The gear case of a winch needs a cover that also carries one end of the wheel's shaft. Take the cover's joint face as z = 0, positive outward, on the shaft's axis.

The case has a mouth 201 across, inside a recess 263 across whose rim ends at z = 11. There are eight M16 threads on a 230 mm circle, and a 0.5 mm gasket lies under the joint face. The shaft is 50 across and ends at z = 17. It runs in a bush 62 mm outside with a 76 × 4 flange; the back of that flange must sit at z = −26.7, and the bush ends at z = 10.8. The bush holds its own shaft seal. Behind it a 200 mm wheel turns, up to z = −34.

Half the tooth force, about 32 kN, comes through the bush sideways. While the winch hauls in, the worm also pushes the wheel outward against the bush's flange: 510 N m at a radius of 24.9 mm makes about 20 kN. The case holds gear oil at up to 0.3 bar, and a mechanic must be able to check the level 66.5 below the axis. Expect mud outside. Quantity: 400 a year.

The cover is a bearing support first and a lid second. I cast it in ductile iron and turn the spigot, joint face and bush seat true to each other.

A 200.9 mm spigot, 7 long, fits the 201 mouth and takes the 32 kN sideways, so the screws are spared that load. They hold the cover against the 20 kN end thrust and about 1 kN of oil pressure, under 3 kN each, which is little for an M16. The flange is 262 across and 11 thick, flush with the case's rim, with eight 17.5 mm holes.

The bush flange must sit 26.7 inside, so a hub of up to 88 mm reaches in to it. A 76 mm boss, 6 high outside, makes room for the full seat, which is 62 across and ends 1 mm beyond the bush. From there a 51 mm eye clears the shaft. Between hub and spigot the inside is dished to save iron, and four ribs cross the dish to stiffen the hub.

A half-inch pipe thread 56 below the axis and 36 to one side takes the level plug, so the hole's lower lip is at the oil level. Its countersunk mouth guides the plug in.

CAD program (CadQuery, mm):

```python
"""Gear cover. As fitted, +X points down."""

import math

import cadquery as cq

CLEAR = {6: 6.6, 8: 9, 10: 11, 16: 17.5}
PIPE_D = 20.96  # Rp1/2 pipe thread, drawn as a plain hole
SEAT_D = 62
BUSH_L = 41.5
BUSH_FLANGE_T = 4
WHEEL_W = 46
THRUST_T, END_PLAY = 3, 0.3
CASE_FACE = 68
CASE_MOUTH_D = 201
BOSS_D = 88
RIB_T = 8
COVER_D, COVER_T, COVER_BOLT_R, COVER_BOSS_D, COVER_BOSS_H, COVER_EYE_D = 262, 11, 115, 76, 6, 51
COVER_X = CASE_FACE - COVER_T
COVER_SPIGOT_D, COVER_SPIGOT_L, COVER_DISH_D = CASE_MOUTH_D - 0.1, 7, 178
COVER_HUB_L = COVER_X - WHEEL_W / 2 - THRUST_T - END_PLAY - BUSH_FLANGE_T
COVER_DISH = [(BOSS_D / 2, -3), (BOSS_D / 2 + 3, 0), (COVER_DISH_D / 2 - COVER_SPIGOT_L, 0), (COVER_DISH_D / 2, -COVER_SPIGOT_L)]
COVER_SEAT_END = BUSH_L - BUSH_FLANGE_T + 1 - COVER_HUB_L
LEVEL_AT, LEVEL_MOUTH_D = (-36, -56), 24


def steps(*rounds):
    """The outline of a stepped round from (diameter, from, to) rows."""
    return [(d / 2, z) for d, *ends in rounds for z in ends]


def cover_rib():
    """The rib along +X, narrowing by 10 degrees a side towards its foot."""
    height = COVER_SPIGOT_L - 1
    top = (RIB_T + 2) / 2
    foot = top - height * math.tan(math.radians(10))
    return (
        cq.Workplane("YZ", origin=(BOSS_D / 2 - 4, 0, 0))
        .polyline([(-top, 0), (-foot, -height), (foot, -height), (top, 0)])
        .close()
        .extrude((COVER_DISH_D - BOSS_D) / 2 + 8)
    )


cover = (
    cq.Workplane("XZ")
    .polyline([(BOSS_D / 2 - 2, -COVER_HUB_L), *COVER_DISH, *steps((COVER_SPIGOT_D, -COVER_SPIGOT_L, 0), (COVER_D, 0, COVER_T), (COVER_BOSS_D, COVER_T, COVER_T + COVER_BOSS_H)),
               *steps((COVER_EYE_D, COVER_T + COVER_BOSS_H, COVER_SEAT_END), (SEAT_D, COVER_SEAT_END, -COVER_HUB_L))])
    .close()
    .revolve(360, (0, 0, 0), (0, 1, 0))
)
for angle in (0, 90, 180, 270):
    cover = cover.union(cover_rib().rotate((0, 0, 0), (0, 0, 1), angle))

cover = (
    cover.copyWorkplane(cq.Workplane("XY", origin=(0, 0, COVER_T)))
    .polarArray(COVER_BOLT_R, 0, 360, 8)
    .hole(CLEAR[16])
)
cover = (
    cover.copyWorkplane(cq.Workplane("XY", origin=(0, 0, COVER_T)))
    .pushPoints([(-LEVEL_AT[1], LEVEL_AT[0])])
    .cskHole(PIPE_D, LEVEL_MOUTH_D, 90)
)

result = cover
```
